This is the foot of a robot arm that carries 20 kg, 25 a year, which holds the first joint's drive and passes 680 N m of tilting moment and 882 N m of peak torque to a plate below. The plate has six M10 threads on a 220 mm circle and two 8 mm dowels standing 7 mm proud, opposite each other on a 204 mm circle and midway between screws. The drive comes in from above, has 18 M6 screws on a 180 mm circle and a 168 mm body, and needs 170 mm below its seating face for electronics and plugs; a seal ring needs a 196 mm bore up to 35 mm above that face, the turning housing above is 206 mm across, and an M25 cable socket and two M5 earthing screws go in from the side.

A hollow body with a thick seat and a thick foot suits a sand casting: A356, poured round one core, heat-treated, then milled. From solid it would begin as a 26 kg billet.

The seat lies 174 mm above the foot, which gives the drive its 170 mm. The wall is 7 mm. Nominal bending stress in that ring is only about 3 MPa, so casting sets the thickness, not strength.

The outside is 206 mm across, like the housing above, and flares to 242 mm at the foot. The six M10 screws stand in arched recesses, 24 mm wide and 70 mm high, so no wider flange is needed. Each screw sees 4 × 680/(6 × 0.22) = 2.1 kN from tilting.

One dowel hole is round and the other a slot, so the pair sets the angle without fighting over its distance. The cable socket gets a flat boss, and the earthing screws spot-faced seats. In a sharp inside corner the casting can tear as it cools, so this boss meets the main wall in a 3 mm radius, and the walls behind the recesses meet both the main wall and the top of the foot in the same radius. These walls reach in to the foot's bore, which makes them 7 mm thick behind the screws: a wall of 4.5 mm would leave a ledge of only 2.5 mm on the foot, too narrow for the radius. Between the recesses, main wall and foot meet in a 6 mm radius.

The part in CadQuery (millimetres):

```python
"""Base. z = 0 lies 6 mm above the drive's seating face, and the foot at z = -180."""

import math
import cadquery as cq

CLEARANCE = {2: 2.4, 3: 3.4, 4: 4.5, 5: 5.5, 6: 6.6, 8: 9, 10: 11}
LEAD_IN = 0.5


class G45:
    """The strain wave unit's catalogue sizes. z = 0 is the underside of its flange; the output looks up."""

    od, pcd, bolts, bolt = 195, 180, 18, (6, 35)
    out_z = 32
    r, cup, cup_flange, seat_t = 103, 168, 6, 14
    z_lip = out_z - 3  # where this housing ends
    lip_r = od / 2 + 0.5


STOCK, PRINT, CAST_FILLET = 2.5, 30, 2.2  # machining stock in cored bores, and how far a core runs out of its casting


class BASE:
    seat, foot_r, flare, wall = 180, 121, 100, 7
    foot_t, ring_t, foot_bore = 14, 19, 90
    pcd, bolts, bolt_angle = 220, 6, 30
    scallop, scallop_r, scallop_h, scallop_wall = 24, 97, 70, 4.5
    boss_r, socket_z, socket_x, socket_m = 19, 48, 122, 25
    dowel, dowel_pcd, dowel_in = (8, 20), 204, 7
    blend, foot_blend = 3, 6  # cast radii: at the boss and the walls behind the recesses; between main wall and foot


class EARTH:
    """Two earthing screws in the base: radius and height of their seats."""

    angle, seats = -72, ((113, 24), (101, 128))
    spot, screw, wall = 12, (5, 8), 7


class DOWEL_SLOT:
    travel, play = 1, 0.03


def flowing(before, curve, after, tangents=None):
    """Round piece with straight sides through before and after, and a smooth one through curve."""
    return (
        cq.Workplane("XZ")
        .polyline([*before, curve[0]])
        .spline(curve, tangents=tangents)
        .polyline(after, includeCurrent=True)
        .close()
        .revolve(360, (0, 0, 0), (0, 1, 0))
    )


def polar(r, angle, z=0):
    return (r * math.cos(math.radians(angle)), r * math.sin(math.radians(angle)), z)


def skin_tangents(rows):
    """The smooth side through rows leaves the straight collar without a kink."""
    return [cq.Vector(0, -1), (cq.Vector(*rows[-1]) - cq.Vector(*rows[-2])).normalized()]


def inside(rows, wall, top, bottom, steps=5):
    """Rows one wall inside a skin, from top to bottom."""
    side = cq.Edge.makeSpline([cq.Vector(*p) for p in rows], tangents=skin_tangents(rows))
    line = []
    for k in range(61):
        point, tangent = side.positionAt(k / 60), side.tangentAt(k / 60)
        line.append((point.x + tangent.y * wall, point.y - tangent.x * wall))
    line = [(line[0][0], 1000), *line, (line[-1][0], -1000)]
    heights = [top + (bottom - top) * k / steps for k in range(steps + 1)]
    return [next((a[0] + (b[0] - a[0]) * (z - a[1]) / (b[1] - a[1]), z) for a, b in zip(line, line[1:]) if a[1] >= z > b[1]) for z in heights]


def cored_seat(g):
    """Core corners through the lip and the ring that a drive is screwed to."""
    top, under = g.z_lip + PRINT, -g.cup_flange - g.seat_t
    return [(0, top), (g.lip_r - STOCK, top), (g.lip_r - STOCK, STOCK - g.cup_flange), (g.cup / 2 - STOCK, STOCK - g.cup_flange), (g.cup / 2 - STOCK, under)]


def shoulder(*corners):
    """Picks the circular edges that run through corners (r, z)."""
    return lambda e: e.geomType() == "CIRCLE" and any(math.dist((e.radius(), e.Center().z), p) < 0.01 for p in corners)


def rounded_core(front, rows, back, last=CAST_FILLET):
    """A round core, its shoulders rounded so that they leave no sharp inside corners in the casting; the last one can have a radius of its own."""
    return (
        flowing(front, rows, back)
        .edges().filter(shoulder(rows[0], *front[2:-2])).fillet(CAST_FILLET)
        .edges().filter(shoulder(rows[-1])).fillet(last)
    )


def cut_seat(body, g):
    """The bores, the face and the threads that take a drive."""
    bore = (
        cq.Workplane("XZ")
        .polyline([(0, g.z_lip), (g.lip_r + LEAD_IN, g.z_lip), (g.lip_r, g.z_lip - LEAD_IN), (g.lip_r, -g.cup_flange), (g.cup / 2, -g.cup_flange),
                   (g.cup / 2, -g.cup_flange - g.seat_t - 1), (0, -g.cup_flange - g.seat_t - 1)])
        .close()
        .revolve(360, (0, 0, 0), (0, 1, 0))
    )
    threads = (
        cq.Workplane("XY", origin=(0, 0, -g.cup_flange))
        .polarArray(g.pcd / 2, 0, 360, g.bolts)
        .circle(g.bolt[0] / 2)
        .extrude(-g.seat_t)
    )
    return body.cut(bore).cut(threads)


BOLT_ANGLES = range(BASE.bolt_angle, 360, 360 // BASE.bolts)
BASE_SOCKET = cq.Plane(origin=(-BASE.socket_x, 0, BASE.socket_z - BASE.seat), xDir=(0, 0, 1), normal=(-1, 0, 0))
BASE_ROWS = [(G45.r, BASE.flare - BASE.seat), (G45.r + 7, BASE.flare / 2 - BASE.seat), (BASE.foot_r, -BASE.seat)]


def scallop(angle, wall=0, inward=0):
    """The arched recess over a foot screw; or the same with the wall round it, reaching further inward."""
    return (
        cq.Workplane("YZ", origin=(BASE.scallop_r - wall - inward, 0, BASE.foot_t - BASE.seat - wall))
        .rect(BASE.scallop + 2 * wall, BASE.scallop_h + 2 * wall, centered=(True, False))
        .extrude(BASE.foot_r - BASE.scallop_r + inward)
        .edges("|X and >Z").fillet(BASE.scallop / 2 + wall - 0.5)
        .edges("|X and <Z").fillet(3.5)
        .rotate((0, 0, 0), (0, 0, 1), angle)
    )


def base_skin():
    boss = cq.Workplane(BASE_SOCKET).circle(BASE.boss_r).extrude(-25)
    return (
        flowing([(0, G45.z_lip), (G45.r, G45.z_lip)], BASE_ROWS, [(0, -BASE.seat)], skin_tangents(BASE_ROWS))
        .union(boss)
        .edges("%BSPLINE").edges("<X").fillet(BASE.blend)  # where the boss meets the wall
    )


def base_core():
    """The walls behind the recesses reach in to the foot's bore. The core's middle is added last, and covers the ends of their radii."""
    front, foot = cored_seat(G45), BASE.ring_t - BASE.seat
    hollow_r, top = BASE.foot_bore - 10, BASE.flare - BASE.seat
    barrel = rounded_core(front, inside(BASE_ROWS, BASE.wall, front[-1][1], foot), [(hollow_r, foot), (hollow_r, top), (0, top)], BASE.foot_blend)
    core = barrel.rotate((0, 0, 0), (0, 0, 1), 60)  # its seam stays clear of all holes
    for angle in BOLT_ANGLES:
        core = core.cut(scallop(angle, BASE.scallop_wall, 20))
    core = core.edges("%LINE").edges("<Z").fillet(BASE.blend)  # from the foot it runs on up the main wall and over each arch
    middle = cq.Workplane("XY", origin=(0, 0, top + 10)).circle(BASE.foot_bore).extrude(-(top + 10 + BASE.seat + PRINT))
    return core.union(middle)


base = cut_seat(base_skin().cut(base_core()), G45)
for angle in BOLT_ANGLES:
    base = base.cut(scallop(angle))

foot_bolts = (
    cq.Workplane("XY", origin=(0, 0, BASE.foot_t - BASE.seat))
    .polarArray(BASE.pcd / 2, BASE.bolt_angle, 360, BASE.bolts)
    .circle(CLEARANCE[10] / 2)
    .extrude(-BASE.foot_t)
)
base = base.cut(foot_bolts)

# One dowel clocks the base in a round hole, the other in a slot that leaves their distance from the middle free
fixed = cq.Workplane("XY", origin=(BASE.dowel_pcd / 2, 0, -BASE.seat)).circle(BASE.dowel[0] / 2).extrude(BASE.ring_t + 3)
slot_w = BASE.dowel[0] + DOWEL_SLOT.play
sliding = cq.Workplane("XY", origin=(-BASE.dowel_pcd / 2, 0, -BASE.seat)).slot2D(DOWEL_SLOT.travel + slot_w, slot_w).extrude(BASE.dowel_in + 1)
base = base.cut(fixed).cut(sliding)

base = base.cut(cq.Workplane(BASE_SOCKET).circle(BASE.socket_m / 2).extrude(-28))

for r, z in EARTH.seats:
    seat = cq.Plane(origin=polar(r, EARTH.angle, z - BASE.seat), xDir=(0, 0, -1), normal=polar(1, EARTH.angle))
    base = base.cut(cq.Workplane(seat).circle(EARTH.spot / 2).extrude(5))
    base = base.cut(cq.Workplane(seat).circle(EARTH.screw[0] / 2).extrude(-EARTH.wall))

result = base
```
